- One of two halves of a robot's stiff hand; the seam is the upright plane through the arm's middle.
- Datum: that plane, and the shoulder axis for depths.
- The arm's metal tongue, 8 mm thick and 20 mm wide across the seam, stands in the hand down to 454 mm. It must carry the hand.
- The wrist enters the forearm, which ends at 383 mm and is 55 x 61 mm inside. From the tongue's middle its opening runs 38 mm toward the body and 16 mm away.
- Two 7.8 mm pegs in the forearm point at each other in the seam plane, 370 mm down, and keep the hand from sliding off.
- The other half has tongues along its rim, 2.5 mm long, from 402 to 456 mm.
- Load: 100 N at the fingers, 490 mm down. It carries a leaflet or flag of 0.2 kg.
- White, touched by visitors; 800 a year.

The hand is a shape to look at with one real load, so I mould it hollow in white ABS with a 2.8 mm wall and let ribs carry the pull.

Three cross ribs, at 356, 404 and 446 mm, have notches 8.2 mm wide that seat half of the metal tongue. With 100 N at the fingers, the lowest rib takes 100 × 134 / 90 = 149 N. If this half takes all of it on the notch's floor, where 8 x 1.2 mm touch, that is 16 MPa, well under what ABS bears. The ribs are 1.2 mm thick at their edges and under 1.8 mm at the wall, so they hardly sink the outer face, and they stop 3 mm short of the seam.

Half of an 8 mm hole on each side of the wrist takes the pegs. The rim has rebates for the other half's tongues, with 0.12 mm of play, and is glued.

A 16 mm gap from 418 mm down parts the thumb from the fingers. The gap has its own wall, so the hand stays closed. Alone it can't hold the leaflet or flag, for it is open below and wider than either. So two pads of soft sponge rubber, 40 x 40 mm and 10 mm thick, are glued to the gap's side walls once the halves are joined. Together they are 20 mm thick in a gap of 16 to 17 mm, so they grip what is pushed between them. Squeezed that far, such rubber presses with about 0.01 MPa, which is 16 N on 40 x 40 mm. With a friction of 0.5 on both faces that holds 16 N, and 0.2 kg weighs 2 N.

The gap's outer edges have a 1 mm radius. Left sharp, the thumb's tip would end in an edge of about 55°, where visitors touch it. I ask the other half's designer for the same 1 mm, so that the rounded edges meet at the seam.

The part in FreeCAD (millimetres):

```python
"""Hand half a. The hand is hollow, in two moulded halves with a seam round its edge.

z is up from the shoulder axis, so a depth, or drop, is -z. The seam lies on y = 0, and this half on its -y side.
x = 0 is the robot's middle; the arm's metal tongue, here called the spine's tang, has its middle at x = 224.
"""

import math
import FreeCAD as App
import Part
from FreeCAD import Vector

LAP, LAP_PLAY = 2.5, 0.12  # a tongue on one half shell enters a rebate in the other
HAND = ((348, 24, 191, 235), (376, 26, 189, 237), (386, 28, 187, 239), (400, 33, 182, 240), (438, 36, 178, 239), (498, 34, 179, 237))
HAND_WALL, HAND_DOME = 2.8, 40
THUMB_GAP = (203, 16, 418)  # x, width, where it begins; two sponge rubber pads, glued in later, grip a leaflet or flag
GAP_ROUND = 1  # radius of the gap's outer edges, which visitors touch
WRIST_PEG = 370
PEG_D = 8
HAND_RIBS, RIB_T, RIB_CLEAR, TANG_PLAY = (356, 404, 446), 1.2, 3, 0.1  # drops of the ribs that seat the spine's tang; they end so far short of the seam
HAND_LAP = (402, 456)
SPINE_T = 8
SPINE_X = 220
TANG_W = 20


def blend(rows, x):
    """The values between rows at x, on curves that pass through the rows and never overshoot them."""
    k = min(max(sum(r[0] <= x for r in rows) - 1, 0), len(rows) - 2)
    step = rows[k + 1][0] - rows[k][0]
    t = (x - rows[k][0]) / step

    def slope(i, j):
        p, q = ((rows[m + 1][j] - rows[m][j]) / (rows[m + 1][0] - rows[m][0]) for m in (max(i - 1, 0), min(i, len(rows) - 2)))
        return 2 * p * q / (p + q) if p * q > 0 else 0

    return [(1 + 2 * t) * (1 - t) ** 2 * rows[k][j] + t * (1 - t) ** 2 * step * slope(k, j) + t * t * (3 - 2 * t) * rows[k + 1][j] + t * t * (t - 1) * step * slope(k + 1, j) for j in range(1, len(rows[0]))]


def spline(points, ways):
    """The smooth cubic edge through points at parameters 0, 1, 2..., with ways as its derivatives at the two ends."""
    last = len(points) - 1
    poles = [points[0], points[0] + ways[0] * (1 / 3), *points[1:-1], points[-1] - ways[1] * (1 / 3), points[-1]]
    # each pole in turn is set from its neighbours, until the curve passes through all points
    for _ in range(40):
        for k in range(1, last):
            a, c = 3 if k == 1 else 2, 3 if k == last - 1 else 2
            poles[k + 1] = (points[k] * 12 - poles[k] * a - poles[k + 2] * c) * (1 / (12 - a - c))
    curve = Part.BSplineCurve()
    curve.buildFromPolesMultsKnots(poles, [4] + [1] * (last - 1) + [4], [float(k) for k in range(last + 1)], False, 3)
    return curve.toShape()


def section(x, y0, y1, z1, mid, slope):
    """The half outline at drop x: y0 to y1 wide at height mid, z1 high, with heights towards -y. It leans in from mid by slope, the draft."""
    y, half, high, power = (y0 + y1) / 2, (y1 - y0) / 2, z1 - mid, 2.4
    lean = min(slope * abs(high), 0.6 * half)
    turns = [k * math.pi / 200 for k in range(201)]
    rise = [abs(math.sin(t)) ** (2 / power) if 0 < k < 200 else 0 for k, t in enumerate(turns)]
    fine = [(y + (half - lean * r) * math.copysign(abs(math.cos(t)) ** (2 / power), math.cos(t)), mid + high * r) for t, r in zip(turns, rise)]
    run = [0]
    for a, b in zip(fine, fine[1:]):
        run.append(run[-1] + math.dist(a, b))
    points = [fine[0]]
    for k in range(1, 12):
        i = sum(s <= run[-1] * k / 12 for s in run) - 1
        share = (run[-1] * k / 12 - run[i]) / (run[i + 1] - run[i])
        points.append(tuple(a + (b - a) * share for a, b in zip(fine[i], fine[i + 1])))
    points.append(fine[-1])
    ways = [Vector(-lean, -way * high, 0).normalize() * (run[-1] / 12) for way in (1, -1)]
    edge = spline([Vector(u, -v, -x) for u, v in points], ways)
    return Part.Wire([edge, Part.makeLine(Vector(y0, -mid, -x), Vector(y1, -mid, -x))])


def domed(row, depth):
    """Rows that close an end over depth as a dome."""
    x, y0, y1, z1 = row
    y = (y0 + y1) / 2
    return [(x - depth * (1 - math.sqrt(1 - f * f)), y + (y0 - y) * f, y + (y1 - y) * f, z1 * f)
            for f in (1, 0.99, 0.97, 0.93, 0.87, 0.8, 0.7, 0.6, 0.5, 0.4, 0.3, 0.2, 0.12, 0.05)]


def laid(rows, wall=0.0):
    """Rows at even steps, closed by a dome at the end. With wall: those of the room inside, which runs 1 past the open end."""
    if wall:
        near = [(rows[max(k - 1, 0)], rows[min(k + 1, len(rows) - 1)]) for k in range(len(rows))]
        rows = [(r[0], *(r[i] + wall * math.hypot(1, (b[i] - a[i]) / (b[0] - a[0])) * (1 if i == 1 else -1) for i in range(1, 4))) for r, (a, b) in zip(rows, near)]
    first, *middle, last = rows
    rows = [(first[0] - bool(wall), *first[1:]), *middle, *domed((last[0] - wall, *last[1:]), HAND_DOME - wall)]
    run = [0]
    for a, b in zip(rows, rows[1:]):
        run.append(run[-1] + math.hypot(b[0] - a[0], max(abs(v - u) for u, v in zip(a[1:], b[1:]))))
    table = [(s, *r) for s, r in zip(run, rows)]
    count = min(max(round(run[-1] / 14), 18), 36)
    return [blend(table, run[-1] * i / count) for i in range(count + 1)]


def lofted(rows, wall=0.0, draft=1.2):
    """A smooth solid down the hand, on the -y side of the widest line; a room reaches 1 past that line."""
    rows = laid(rows, wall)
    mid = -1 if wall else 0
    near = [(rows[max(k - 1, 0)], rows[min(k + 1, len(rows) - 1)]) for k in range(len(rows))]
    steep = [min(math.hypot(1, max(abs(b[1] - a[1]), abs(b[2] - a[2])) / (b[0] - a[0])), 4) for a, b in near]
    return Part.makeLoft([section(*r, mid, math.tan(math.radians(draft)) * s) for r, s in zip(rows, steep)], True, False, False, 8)


def lap(rows, wall, span):
    """The rebates of the lap joint along both rims of a lofted shell, over that span of its rows."""
    outer, inner = laid(rows), laid(rows, wall)

    def strip(rim, shares, low, high, past):
        count, wires = max(round((span[1] - span[0]) / 12), 3), []
        for k in range(count + 1):
            x = span[0] - past + (span[1] - span[0] + 2 * past) * k / count
            skin, room = blend(outer, x), blend(inner, x)
            a, b = (skin[rim] + (room[rim] - skin[rim]) * share for share in shares)
            wires.append(Part.makePolygon([Vector(y, -z, -x) for y, z in ((a, low), (b, low), (b, high), (a, high), (a, low))]))
        return Part.makeLoft(wires, True, False, False, 8)

    return [strip(rim, (0.5 - LAP_PLAY / wall, 1.5), -0.5, LAP + 0.3, LAP_PLAY) for rim in (0, 1)]


def pad(start, across, width, rise, draft, along):
    """A bar drawn out along, whose profile is width across at start and widens by draft degrees a side over its rise."""
    near = across * (width / 2)
    far = across * (width / 2 + rise.Length * math.tan(math.radians(draft)))
    corners = [start - near, start + near, start + rise + far, start + rise - far]
    return Part.Face(Part.makePolygon(corners + corners[:1])).extrude(along)


HAND_ROWS = [(drop, inner, outer, half) for drop, half, inner, outer in HAND]


def thumb_gap(grow=0.0):
    """A drafted slot with a round top, which runs out through the end of the hand."""
    x, width, start = THUMB_GAP
    radius, depth = width / 2 + grow, 50
    wide = radius + depth * math.tan(math.radians(1))
    middle = Vector(x, 2, -start - width / 2)
    corners = [middle, middle + Vector(radius, 0, 0), middle + Vector(wide, -depth, 0), middle + Vector(0, -depth, 0)]
    top = Part.Face(Part.makePolygon(corners + corners[:1])).revolve(middle, Vector(0, -1, 0), 180)
    straight = pad(middle, Vector(1, 0, 0), 2 * radius, Vector(0, -depth, 0), 1, Vector(0, 0, width - 120))
    return straight.fuse(top).removeSplitter()


def hand_ribs():
    """Three cross ribs in one half of a hand. Their notches are the tang's socket, and take a pull on the hand straight into the spine."""
    x, floor = SPINE_X + SPINE_T / 2, -(TANG_W / 2 + TANG_PLAY)
    ribs = []
    for drop in HAND_RIBS:
        rib = pad(Vector(x - 52, -RIB_CLEAR, -drop), Vector(0, 0, 1), RIB_T, Vector(0, -36, 0), 0.55, Vector(80, 0, 0))
        notch = pad(Vector(x, floor, -drop - 6), Vector(1, 0, 0), SPINE_T + 2 * TANG_PLAY, Vector(0, 12, 0), 0.6, Vector(0, 0, 12))
        ribs.append(rib.cut(notch))
    return ribs


# Outer body with the thumb's gap already cut and rounded
body = lofted(HAND_ROWS).cut(thumb_gap())
outline = sorted(body.Edges, key=lambda e: e.CenterOfMass.y)[:3]  # the three edges farthest from the seam are the gap's outline on the skin
body = body.makeFillet(GAP_ROUND, outline)

# The room inside, which the ribs and the wall round the gap stand in
room = lofted(HAND_ROWS, HAND_WALL)
for boss in (thumb_gap(HAND_WALL), *hand_ribs()):
    room = room.cut(boss)
body = body.cut(room)

# With the holes for the forearm's pegs
peg = Part.makeCylinder(PEG_D / 2, 90, Vector(170, 0, -WRIST_PEG), Vector(1, 0, 0))
for opening in (peg, *lap(HAND_ROWS, HAND_WALL, HAND_LAP)):
    body = body.cut(opening)

result = body
Part.show(result)
```
